This tray takes open 2-inch waffle packs of bare dies through JEDEC tray feeders. 5,000 are needed a year.

- Packs: 50.8 mm square, 3.96 high, foot bevelled to 50.1. Eight or more, evenly pitched, each free to shift 0.5 mm at most and easy to lift out.
- Heights from the tray's foot: stacking shoulder 6.35, top 7.62.
- Plan sizes about the tray's centre: body 315.0 x 135.9, 322.6 over the tabs; lip 311.15 x 132.08; recess for the next tray's lip 311.66 x 132.59, both at 7 degrees. Tabs, notches, scallop and chamfer to IEC 60286-5.
- In a stack, the underside keeps dies of 4.0 x 4.95 x 0.5 in pockets that span 43.5 x 44.0 of each pack's top.
- 20 N on the shoulder, at up to 60 C.
- Wash water drains while level.
- Surface resistance 1e5 to 1e11 ohms a square.
- The tool has no side movements.

The rim is fixed, so the work is in the middle: locate packs, drain water and cover the dies below. I injection mould it in dissipative polycarbonate, which stays stiff at 60 C and shrinks little.

A grid of 4 x 5 mm cells with 1.27 mm walls fills the rim. Ten nests, 4.0 mm deep, are sunk into it on pitches of 64 and 60 mm. Their floors stay pierced and drain. Stubs of the cell walls locate each pack, 51.1 mm apart at the floor and 51.45 at the mouth; the bays between them admit tweezers.

Under each nest a pad reaches down to 1.27 mm above the foot. Stacked, it lies 0.04 mm over the pack below, and its holes, 2.1 x 3.1 mm, are smaller than a die. Moulding variation can make it touch.

Slots between rail and grid avoid a solid border about 7 mm wide, which would sink and warp. Apart from the 0.1 mm deep ejector marks, every wall has at least 1 degree of draft along the pull. Three gates under the middle divider keep the flow to 86 mm.

The model, in build123d:

```python
"""Carrier."""

from itertools import pairwise
from math import atan, degrees, radians, sqrt, tan
from build123d import *

WIDTH, LENGTH, HEIGHT = 135.9, 315.0, 7.62
SHOULDER = 6.35  # stacking step
CORNER_R, PIN1_CHAMFER = 1.6, 3.0
LIP_W, LIP_L, LIP_R = 132.08, 311.15, 0.5
RECESS_W, RECESS_L, SKIRT_R = 132.59, 311.66, 0.3  # takes the lip of the tray below
UNDERSIDE = 1.6  # roof of the recess, 0.33 over the lip and dividers of the tray below
STACK_SLOPE, DRAFT = 7, 1
SCALLOP_R, SCALLOP_DEPTH = 4.75, 0.8
TAB_W, TAB_OUT, TAB_INSET, TAB_R, TAB_ROOT_R = 92.1, 3.8, 12.7, 2.54, 1.0
TAB_T, HOOK_T, HOOK_W, BEVEL_W, BEVEL_ANGLE = 2.0, 3.5, 2.5, 1.3, 30  # hook under each tab
NOTCH_L, NOTCH_H, NOTCH_DEPTH, NOTCH_R, NOTCH_PITCH = 25.4, 2.54, 2.2, 1.0, 221.0  # handling notches
LIP_GAP, LIP_GAP_X, LIP_GAP_Y = 2.5, 8.2, -5.4
PITCH_X, PITCH_Y, COLUMNS, ROWS = 4, 5, 30, 60
WALL, CELL_DRAFT = 1.27, 3
GRID_W, GRID_L = COLUMNS * PITCH_X, ROWS * PITCH_Y
RAIL_W, RAIL_L = 129.4, 308.5  # inside the rail
SIDE_RIB_PITCH, SIDE_RIBS, END_RIB_PITCH, END_RIBS = 20, 16, 16, 7
RIB_UNDERSIDE = 2.54  # roof of the channel between grid and rail
EJECTOR_D, EJECTOR_PITCH, EJECTORS = 1.7, 16, 6  # along each cross divider
MARK_DEPTH = 0.1  # ejector marks are sunk below the seating and stacking faces, depth
GATE_PITCH, GATES = 105, 3  # under crossings of the middle divider
GATE_SPOT_D, GATE_SPOT_ANGLE = 2.5, 118  # a drill's point trims each gate to below the surface
NEST_W, NEST_L, NEST_DEPTH = 14 * PITCH_X, 11 * PITCH_Y, 4.0
NEST_PITCH_X, NEST_PITCH_Y, NEST_COLUMNS, NEST_ROWS = 64, 60, 2, 5
NEST_SHIFT = -PITCH_Y / 2  # leaves one row of cells at the far end
NUBS_X, NUBS_Y = (12, 16, 20), (12.5, 17.5)  # either side of the nest's middle
SEAT, SEAT_DRAFT = 51.1, 2.5  # waffle nest: between the nubs' tips at the floor, opening toward the mouth
PAD_W, PAD_L = 12 * PITCH_X, 9 * PITCH_Y  # under each nest: closes the die pockets in the tray below
PAD_UNDERSIDE, PAD_SLOPE = HEIGHT - SHOULDER, 30
NEST_CENTRES = [Pos(0, NEST_SHIFT) * place for place in GridLocations(NEST_PITCH_X, NEST_PITCH_Y, NEST_COLUMNS, NEST_ROWS)]
CELLS = GridLocations(PITCH_X, PITCH_Y, COLUMNS, ROWS).local_locations
CARRIER_GATES = [place.position + (0, 0, UNDERSIDE) for place in GridLocations(0, GATE_PITCH, 1, GATES)]


def tapered_down(sketch, top, depth, angle):
    """The sketch at height top, extruded down and narrowing by the draft angle."""
    with BuildPart() as prism:
        extrude(Pos(Z=top) * sketch, amount=depth, dir=(0, 0, -1))
        draft(prism.faces().filter_by(lambda face: abs(face.normal_at().Z) < 0.001), Plane.XY.offset(top), -angle)
    return prism.part


def keyed_outline(width, length, cut, radius=0):
    """A rectangle with the pin 1 corner cut off and the other three rounded."""
    with BuildSketch() as outline:
        Rectangle(width, length)
        pin1, *others = outline.vertices().sort_by_distance((width, -length, 0))
        if radius:
            fillet(others, radius)
        chamfer(outline.vertices().sort_by_distance(pin1)[0], cut)
    return outline.sketch


def rim_outline(width, length, radius=0):
    """An outline that runs parallel to the tray's edge."""
    return keyed_outline(width, length, PIN1_CHAMFER - (WIDTH - width) / 2 * (2 - sqrt(2)), radius)


def gate_spots(gates):
    """The shallow cones that are left where the gates are trimmed."""
    depth = GATE_SPOT_D / 2 / tan(radians(GATE_SPOT_ANGLE / 2))
    return [Solid.make_cone(GATE_SPOT_D / 2, 0, depth, Plane(gate)) for gate in gates]


def rim():
    """The solid JEDEC outline with tabs, lip, skirt and notches."""
    end, tip = LENGTH / 2, LENGTH / 2 + TAB_OUT
    tab_z, hook_z, lean = SHOULDER - TAB_T, SHOULDER - HOOK_T, tan(radians(DRAFT))
    with BuildPart() as body:
        with BuildSketch(mode=Mode.PRIVATE) as plan:
            add(rim_outline(WIDTH, LENGTH, CORNER_R))
            with Locations((WIDTH / 2 - TAB_INSET - TAB_W / 2, 0)):
                RectangleRounded(TAB_W, 2 * tip, TAB_R)
            roots = [v for v in plan.vertices() if abs(abs(v.Y) - end) < 0.01 and abs(v.X) < WIDTH / 2 - TAB_INSET / 2]
            fillet(roots, TAB_ROOT_R)
            with Locations((WIDTH / 2 + SCALLOP_R - SCALLOP_DEPTH, 0)):
                Circle(SCALLOP_R, mode=Mode.SUBTRACT)
        add(tapered_down(plan.sketch, SHOULDER, SHOULDER, DRAFT))
        # hooks under the tabs
        with BuildSketch(Plane.YZ):
            Polygon((end - SHOULDER * lean, 0), (tip, 0), (tip, hook_z + BEVEL_W * tan(radians(BEVEL_ANGLE))),
                    (tip - BEVEL_W, hook_z), (tip - HOOK_W, hook_z), (tip - HOOK_W - (tab_z - hook_z) * lean, tab_z),
                    (end - TAB_T * lean, tab_z), align=None)
            mirror(about=Plane.YZ)
        extrude(amount=WIDTH / 2, both=True, mode=Mode.SUBTRACT)
        # stacking lip, with a gap in each side
        with BuildSketch(Plane.XY.offset(SHOULDER)):
            add(rim_outline(LIP_W, LIP_L, LIP_R))
        extrude(amount=HEIGHT - SHOULDER, taper=STACK_SLOPE)
        with BuildSketch(mode=Mode.PRIVATE) as gaps:
            with Locations((LIP_GAP_X, 0)):
                Rectangle(LIP_GAP, LENGTH)
            with Locations((0, LIP_GAP_Y)):
                Rectangle(WIDTH, LIP_GAP)
            Rectangle(GRID_W + 2 * WALL, GRID_L + 2 * WALL, mode=Mode.SUBTRACT)
        add([tapered_down(gap, HEIGHT, HEIGHT - SHOULDER, DRAFT) for gap in gaps.faces()], mode=Mode.SUBTRACT)
        # stacking recess
        with BuildSketch():
            add(rim_outline(RECESS_W, RECESS_L, LIP_R))
        extrude(amount=UNDERSIDE, taper=STACK_SLOPE, mode=Mode.SUBTRACT)
        fillet(body.faces().sort_by(Axis.Z)[0].inner_wires()[0].edges(), SKIRT_R)
        # handling notches
        with BuildPart(mode=Mode.SUBTRACT) as notches:
            with BuildSketch(), GridLocations(WIDTH, NOTCH_PITCH, 2, 2):
                Rectangle(2 * NOTCH_DEPTH, NOTCH_L)
            extrude(amount=NOTCH_H, taper=DRAFT)
            fillet(notches.edges().group_by(Axis.Z)[-1].filter_by(Axis.X), NOTCH_R)
    return body.part


def channel():
    """The channel under the ribs; its sloping walls meet the feet of the slots."""
    depth = RIB_UNDERSIDE - UNDERSIDE
    slope = degrees(atan((HEIGHT - RIB_UNDERSIDE) * tan(radians(DRAFT)) / depth))
    with BuildPart() as ring:
        with BuildSketch(Plane.XY.offset(UNDERSIDE)):
            add(rim_outline(RAIL_W, RAIL_L))
            Rectangle(GRID_W + WALL, GRID_L + WALL, mode=Mode.SUBTRACT)
        extrude(amount=depth)
        draft(ring.faces().filter_by(lambda face: abs(face.normal_at().Z) < 0.001), Plane.XY.offset(UNDERSIDE), slope)
    return ring.part


def nest_room():
    """One nest: the grid is left out, but for the stubs of its walls that locate the pack."""
    xs = sorted(side * x for x in (*NUBS_X, NEST_W / 2) for side in (-1, 1))
    ys = sorted(side * y for y in (*NUBS_Y, NEST_L / 2) for side in (-1, 1))
    with BuildSketch() as bays:
        for x0, x1 in pairwise(xs):
            for y0, y1 in pairwise(ys):
                with Locations(((x0 + x1) / 2, (y0 + y1) / 2)):
                    Rectangle(x1 - x0 - WALL, y1 - y0 - WALL)
    seat_top = SEAT + 2 * NEST_DEPTH * tan(radians(SEAT_DRAFT))
    with BuildSketch() as seat:
        Rectangle(seat_top, seat_top)
    with BuildPart() as room:
        add([tapered_down(bay, HEIGHT, NEST_DEPTH, CELL_DRAFT) for bay in bays.faces()])
        add(tapered_down(seat.sketch, HEIGHT, NEST_DEPTH, SEAT_DRAFT))
    return room.part


def cell_cores(cells, bottom):
    """Tapered cells of the grid, from the top face down to that height."""
    with BuildSketch() as cell:
        Rectangle(PITCH_X - WALL, PITCH_Y - WALL)
    core = tapered_down(cell.sketch, HEIGHT, HEIGHT - bottom, CELL_DRAFT)
    return [place * core for place in cells]


def carrier_frame():
    """The carrier with its slots and nests, before the cells are opened."""
    with BuildSketch() as slots:
        add(rim_outline(RAIL_W, RAIL_L))
        Rectangle(GRID_W + WALL, GRID_L + WALL, mode=Mode.SUBTRACT)
        with GridLocations(0, SIDE_RIB_PITCH, 1, SIDE_RIBS):
            Rectangle(WIDTH, WALL, mode=Mode.SUBTRACT)
        with GridLocations(END_RIB_PITCH, 0, END_RIBS, 1):
            Rectangle(WALL, LENGTH, mode=Mode.SUBTRACT)
        with GridLocations(GRID_W, 0, 2, 1):
            Rectangle(WALL, LENGTH, mode=Mode.SUBTRACT)
    with BuildSketch() as pad:
        Rectangle(PAD_W, PAD_L)
    with BuildPart() as frame:
        add(rim())
        # slots between the ribs, and the channel under them
        add([tapered_down(slot, HEIGHT, HEIGHT - RIB_UNDERSIDE, DRAFT) for slot in slots.faces()], mode=Mode.SUBTRACT)
        add(channel(), mode=Mode.SUBTRACT)
        # ejector marks on the outer walls and along the cross dividers
        with Locations((0, 0, HEIGHT)), GridLocations(GRID_W, NEST_PITCH_Y, 2, NEST_ROWS + 1):
            Hole(EJECTOR_D / 2, MARK_DEPTH)
        with Locations((0, NEST_SHIFT + NEST_L / 2, HEIGHT)), GridLocations(EJECTOR_PITCH, NEST_PITCH_Y, EJECTORS, NEST_ROWS):
            Hole(EJECTOR_D / 2, MARK_DEPTH)
        # nests, each with its pad underneath
        with Locations(NEST_CENTRES):
            add(nest_room(), mode=Mode.SUBTRACT)
            add(tapered_down(pad.sketch, UNDERSIDE, UNDERSIDE - PAD_UNDERSIDE, PAD_SLOPE))
    return frame.part


with BuildPart() as carrier:
    add(carrier_frame())
    add(gate_spots(CARRIER_GATES), mode=Mode.SUBTRACT)
    add(cell_cores(CELLS, 0), mode=Mode.SUBTRACT)  # through dividers and floors alike

result = carrier.part
```
